Please design the arm that reaches back from a moving carriage, over a fixed beam, to hold the end of a drag chain. It also carries an air valve and a junction box.

Datum: middle of the carriage plate's upper rear edge; x right, y rear, z up.
- The carriage plate has M5 threads at x = ±20, z = -18. A nut, 13 across flats, sits on its rear face at x = 0, z = -55.
- From y = 50 back, the beam's sensor brackets reach up to z = -43.
- Chain end link, standing at z = 0: M4 screws at x = 38, y = 93 and 167. Its mouth is at x = 0 and faces left. The chain is 62 wide, centred at y = 130. At the left end of travel it drops straight down from the mouth.
- Valve: M4 at x = -30 and 10, y = 44. Junction box: M4 at x = ±48, y = 72.
- The chain with its cables weighs on the arm with about 10 N, valve and box with 3 N.

120 a year, one per carriage.

The awkward demand is the chain, which has to fall through the place where a plain shelf would be. So the arm is an angle whose shelf is full width only as far as the junction box.

It is 3 mm DC01 steel, laser-cut and bent once, 120 mm wide and 174 mm deep. Behind y = 92 the left half is cut away, with a 3 mm radius in the inner corner. The 60 mm tongue that is left carries the end link, and the chain drops 7 mm behind the cut.

Its upright leg is 44 mm high, which holds the two M5 screws and ends about 4 mm above the nut below. The shelf clears the sensor brackets by 40 mm.

At the bend, 10 N at 130 mm and 3 N at about 55 mm give some 8 MPa. All six mounting holes in the shelf are 5.4 mm, for pressed-in M4 nuts.

CAD program (CadQuery, mm):

```python
"""Chain arm. Lies upside down: the origin is on the carriage plate's upper rear edge."""

import cadquery as cq


def row(count, step):
    return [(k - (count - 1) / 2) * step for k in range(count)]


clearance = {3: 3.4, 4: 4.5, 5: 5.5, 6: 6.6, 8: 9, 10: 11}
clinch_hole = {4: 5.4, 5: 6.4}
block_h = 30
sensor_rise = 20
bridge_l = 236
bridge_y = 829
upright_z1 = 1205
bridge_y1 = bridge_y + bridge_l / 2
beam_t = 25
beam_y0 = bridge_y1 - beam_t
chain_holes = [(38, -37), (38, 37)]
y_chain_y = 1002
junction_holes = [(-48, 0), (48, 0)]
packer_t = 20
carriage_z1 = 1280
carriage_y1 = beam_y0 - block_h - packer_t
target_z = upright_z1 + sensor_rise
arm_w, arm_t, arm_y1, arm_screw_xs, arm_screw_z = 120, 3, 1046, row(2, 40), 1262
arm_notch_y, arm_notch_r = 964, 3  # the Y drag chain bends down straight from its end link
valve_y, valve_holes, arm_junction_y = 916, [(-30, 0), (10, 0)], 944


def angle(w, base, height, t):
    """An angle w wide: the upright leg's outer face at y = 0, the base behind it."""
    return (
        cq.Workplane("YZ")
        .moveTo(base, 0)
        .lineTo(2 * t, 0)
        .tangentArcPoint((0, 2 * t), relative=False)
        .lineTo(0, height)
        .lineTo(t, height)
        .lineTo(t, 2 * t)
        .tangentArcPoint((2 * t, t), relative=False)
        .lineTo(base, t)
        .close()
        .extrude(w / 2, both=True)
    )


def around(centre, holes):
    return [(centre[0] + a, centre[1] + b) for a, b in holes]


arm = angle(arm_w, arm_y1 - carriage_y1, carriage_z1 - target_z - 11, arm_t)

notch = (
    cq.Workplane("XY")
    .center(arm_w / 2, arm_y1 - carriage_y1)
    .rect(arm_w, 2 * (arm_y1 - arm_notch_y))
    .extrude(arm_t)
    .edges("|Z")
    .fillet(arm_notch_r)
)
arm = arm.cut(notch)

screw_holes = (
    cq.Workplane("XZ")
    .pushPoints([(x, carriage_z1 - arm_screw_z) for x in arm_screw_xs])
    .circle(clearance[5] / 2)
    .extrude(-arm_t)
)
arm = arm.cut(screw_holes)

holes = around((0, valve_y), valve_holes) + around((0, arm_junction_y), junction_holes) + around((0, y_chain_y), chain_holes)
clinch_holes = (
    cq.Workplane("XY")
    .pushPoints([(-x, y - carriage_y1) for x, y in holes])
    .circle(clinch_hole[4] / 2)
    .extrude(arm_t)
)
arm = arm.cut(clinch_holes)

result = arm
```
